- Purpose: tie two half shells together along an aircraft's belly, and hold a camera window.
- Datum: x from the centre plane, y aft from the nose.
- The shells are 1.2 mm thick and meet at x 0. Their curved inner surface is supplied.
- A nose plug ends at y 13. A wheel opening starts at about y 459.
- Frames at y 90 and 454, each 4 mm thick, have notches 24.5 mm wide and 0.95 deep over the seam.
- Window pane: 62 (x) x 66 (y) x 2 mm, corner radius 4, centred at y 314, put in from above. It must lie flat.
- The belly there rises about 11° towards the nose, and the pane lies parallel to it.
- The shells' port there is 56 mm wide and about 60 long. The camera needs a clear view of 45 x 45 mm.
- Beams stand beside the port, with inner faces at x ±38.
- Light handling and air loads; dust outside.
- Yearly need: 50.

One piece has to be a thin, curved strap for most of its length and a flat window frame in the middle. Printing it in PA12 powder joins the two without a step in the seam.

The strap is 24 mm wide and 0.8 thick, so it passes the frame notches with a bond line. It runs from y 18 to 456, between the nose plug and the wheel opening, and is bonded to both shells.

The belly curves up towards the pane's corners, so a flat pane can't lie directly on it. Its seat is 7 mm above the belly's lowest line, which leaves material under the corners. The pocket is 62.5 x 66.5 mm, for 0.25 mm of play each side. A ledge about 4 mm wide carries the pane and leaves 54 x 58 mm clear. The frame is 66 x 70 mm outside, so it stays 5 mm from each beam.

The model, in build123d:

```python
"""Belly strip 1, which also frames the camera port. z is up from the ground under the wheel.

The lines for number 2 make a lug on another strip and don't run here.
"""

import math
from build123d import *

GLUE = 0.15  # bond line under a skin
SEAM = GLUE / 2  # half the bond line where two skins meet edge to edge
PLAY = 0.25  # play of a tab or pin in a laser-cut or printed piece
PLY = 4
POD_ROWS = [  # y, half width, belly, back
    (0, 0, 270, 270), (25, 50, 216, 334), (100, 113, 148, 404), (220, 165, 92, 465), (380, 183, 57, 504),
    (550, 179, 52, 528), (700, 163, 82, 539), (820, 141, 134, 543), (920, 114, 206, 544), (1000, 89, 283, 543.5),
    (1070, 69, 356, 543), (1145, 55, 414, 542), (1210, 48, 441, 541), (1278, 45, 450, 540)]
POD_L = POD_ROWS[-1][0]
POD_EGG, POD_SHOULDER = 0.09, 0.65  # the section is wider and squarer above than below
POD_T = 1.2
POD_STATIONS = [5, 7, 9.5, 13, 18, 25, 36, 52, 72, 96, 125, 160, 200, 245, 295, 350, 410, 470, 530, 590, 650, 710, 765, 815,
                860, 900, 940, 975, 1010, 1040, 1070, 1100, 1130, 1160, 1190, 1220, 1250, POD_L]
BAY_FRAME_Y = 454
FRONT_FRAME_Y = 622
BULKHEAD_Y = 1069
END_RING_L = 8
SEAM_STRIP = (24, 0.8)  # lies under the shells' joint and is bonded to both
STRIP_LUG = (12, 1.5, 8)
BELLY_STRIPS = [(18, BAY_FRAME_Y + PLY / 2), (FRONT_FRAME_Y - PLY / 2, BULKHEAD_Y), (BULKHEAD_Y, POD_L - END_RING_L)]
PANE = (62, 66, 2)
PANE_SEAT = 7
PANE_RIM = 2
PAYLOAD_Y = 314


def sin(a):
    return math.sin(math.radians(a))


def cos(a):
    return math.cos(math.radians(a))


def fair(xs, ys):
    """A natural cubic spline through the given values."""
    h, m = [b - a for a, b in zip(xs, xs[1:])], [0.0] * len(xs)
    for _ in range(40):
        for i in range(1, len(xs) - 1):
            bend = (ys[i + 1] - ys[i]) / h[i] - (ys[i] - ys[i - 1]) / h[i - 1]
            m[i] = (6 * bend - h[i - 1] * m[i - 1] - h[i] * m[i + 1]) / (2 * (h[i - 1] + h[i]))

    def at(x):
        i = sum(x > k for k in xs[1:-1])
        t = (x - xs[i]) / h[i]
        return ys[i] * (1 - t) + ys[i + 1] * t + h[i] ** 2 / 6 * (m[i] * ((1 - t) ** 3 - 1 + t) + m[i + 1] * (t ** 3 - t))
    return at


def solve(rising, low, high):
    """Where a rising function passes zero."""
    for _ in range(26):
        mid = (low + high) / 2
        low, high = (low, mid) if rising(mid) > 0 else (mid, high)
    return mid


def curve(points):
    return Edge.make_spline([Vector(p) for p in points], parameters=list(range(len(points))))


def band(outer, inner):
    return Wire([outer, Edge.make_line(outer @ 1, inner @ 1), inner, Edge.make_line(inner @ 0, outer @ 0)])


POD_LINES = [fair([math.sqrt(row[0]) for row in POD_ROWS], [row[k] for row in POD_ROWS]) for k in (1, 2, 3)]


def pod_skin(y, a):
    """The port side's point at y and at the angle a, -90 on the belly to 90 on the back."""
    half, belly, back = (line(math.sqrt(y)) for line in POD_LINES)
    shaped = 1 - cos(180 * y / POD_L) ** 4
    n = 2 + POD_SHOULDER * shaped * (1 + sin(a)) / 2
    q = (abs(cos(a)) ** n + abs(sin(a)) ** n) ** (-1 / n)
    return Vector(half * cos(a) * q * (1 + POD_EGG * shaped * sin(a) * q), y, (back + belly + (back - belly) * sin(a) * q) / 2)


def pod_point(y, a, inset=0, plate=0):
    """The same, inset under the skin; with plate, so that a frame of that thickness clears it."""
    p = pod_skin(y, a)
    along = (pod_skin(y, a + 0.05) - pod_skin(y, a - 0.05)).normalized()
    out = Vector(along.Z, 0, -along.X)
    slope = out.dot(pod_skin(y + 0.01, a) - p) / 0.01
    return p - out * (inset * math.hypot(1, slope) + abs(slope) * plate / 2)


def seam_layer(side, span, half, t):
    """Across the shells' joint, just under them, on the back (1) or the belly (-1)."""
    def across_seam(y, inset):
        points = [pod_point(y, side * solve(lambda a: x - pod_point(y, side * a, inset).X, 20, 90), inset) for x in (half, half / 2)]
        return curve([*points, pod_point(y, side * 90, inset), *(Vector(-p.X, y, p.Z) for p in points[::-1])])
    ys = [span[0] + SEAM, *(y for y in POD_STATIONS if span[0] + 5 < y < span[1] - 5), span[1] - SEAM]
    return Solid.make_loft([band(*(across_seam(y, POD_T + GLUE + more) for more in (0, t))) for y in ys])


PORT_CENTRE = pod_skin(PAYLOAD_Y, -90)
PANE_PLANE = Plane(PORT_CENTRE, x_dir=(1, 0, 0), z_dir=Vector(1, 0, 0).cross(pod_skin(PAYLOAD_Y + 1, -90) - PORT_CENTRE)).offset(PANE_SEAT)
number = 1

with BuildPart() as strip:
    if number == 1:
        add(seam_layer(-1, (PAYLOAD_Y - PANE[1], PAYLOAD_Y + PANE[1]), PANE[0] / 2 + 4 * PANE_RIM, 2 * PANE_SEAT))
        with BuildSketch(PANE_PLANE.offset(PANE[2])):
            RectangleRounded(PANE[0] + 2 * PANE_RIM, PANE[1] + 2 * PANE_RIM, 4 + PANE_RIM)
        extrude(amount=-2 * PANE_SEAT, mode=Mode.INTERSECT)
    add(seam_layer(-1, BELLY_STRIPS[number - 1], SEAM_STRIP[0] / 2, SEAM_STRIP[1]))
    if number == 2:
        y = FRONT_FRAME_Y + PLY / 2 + GLUE
        with Locations((0, y, pod_point(y, -90, POD_T + GLUE + SEAM_STRIP[1]).Z)):
            Box(*STRIP_LUG, align=(Align.CENTER, Align.MIN, Align.MIN))
    if number == 1:
        with BuildSketch(PANE_PLANE):
            RectangleRounded(PANE[0] + 2 * PLAY, PANE[1] + 2 * PLAY, 4)
        extrude(amount=PANE_SEAT, mode=Mode.SUBTRACT)
        with BuildSketch(PANE_PLANE):
            RectangleRounded(PANE[0] - 8, PANE[1] - 8, 3)
        extrude(amount=-2 * PANE_SEAT, mode=Mode.SUBTRACT)

result = strip.part
```
